Eight push buttons go into each toy remote, so we need 1,600,000 a year, all alike.

Datum: the remote's outer face, z outward. The button works in a round guide that runs from the face down to z -4 and narrows from 8.5 mm at its foot to 8.4 mm at the face. The guide's outside is 10.6 mm across. Below it, centred, stands a tactile switch whose 2.4 mm plunger tops out at z -7.3 when released. It clicks at 1.6 N and moves 0.25 mm.

The button is dropped into the face shell from inside before the board is screwed in, and mustn't fall out through the face. At rest the shell must not hold the switch down. A child's fingertip should find it without looking.

With so little travel, what matters is that the button slides freely and rests on the switch alone. It is an injection moulding in ABS, small and quick to cool.

The stem is about 8 mm across, some 0.45 mm smaller than the guide, and stands 1.2 mm proud with a rounded edge. At the click, 0.95 mm still shows.

A 9.8 mm flange under the guide keeps the button in the shell. It lies 0.3 mm below the guide's foot, so the shell can't push the switch down at rest.

The inside is hollow, which leaves walls of about 1 mm and a 1.2 mm top. A solid plug 8 mm across would sink and take longer to cool. In the middle a pin just under 2 mm thick reaches down to z -7.3 and stands on the plunger.

CAD program (CadQuery, mm):

```python
"""Face button. A hollow cap with a flange, and a pin that stands on its switch; the remote's face is the origin."""

import math
import cadquery as cq

DRAFT = 0.6                      # degrees, on injection mouldings
KEY_PLAY = 0.3
FACE_Z = 33
BUTTON_D = 8
BUTTON_PROUD = 1.2
BUTTON_GUIDE = 4
TACT_H = 7
BUTTON_FLANGE = -BUTTON_GUIDE - KEY_PLAY                     # clear of its guide, so that the shell never holds a switch down
PCB_Z = 17.5
PCB_T = 1.2


def slope(degrees):
    return math.tan(math.radians(degrees))


def cone(x, y, z0, z1, d, draft=DRAFT):
    """A round boss or core pin, d across at z0, that narrows toward z1."""
    height = abs(z1 - z0)
    direction = cq.Vector(0, 0, 1 if z1 > z0 else -1)
    solid = cq.Solid.makeCone(d / 2, d / 2 - height * slope(draft), height, cq.Vector(x, y, z0), direction)
    return cq.Workplane(obj=solid)


pin_foot = PCB_Z + PCB_T + TACT_H - FACE_Z
flange = cq.Workplane("XY", origin=(0, 0, BUTTON_FLANGE - 1)).circle((BUTTON_D + 1.8) / 2).extrude(1)

result = (
    cone(0, 0, BUTTON_FLANGE, BUTTON_PROUD, BUTTON_D + 0.05)
    .edges(">Z").fillet(0.7)
    .union(flange)
    .cut(cone(0, 0, BUTTON_FLANGE - 1, 0, BUTTON_D - 2))
    .union(cone(0, 0, 0, pin_foot, 1.9))
)
```
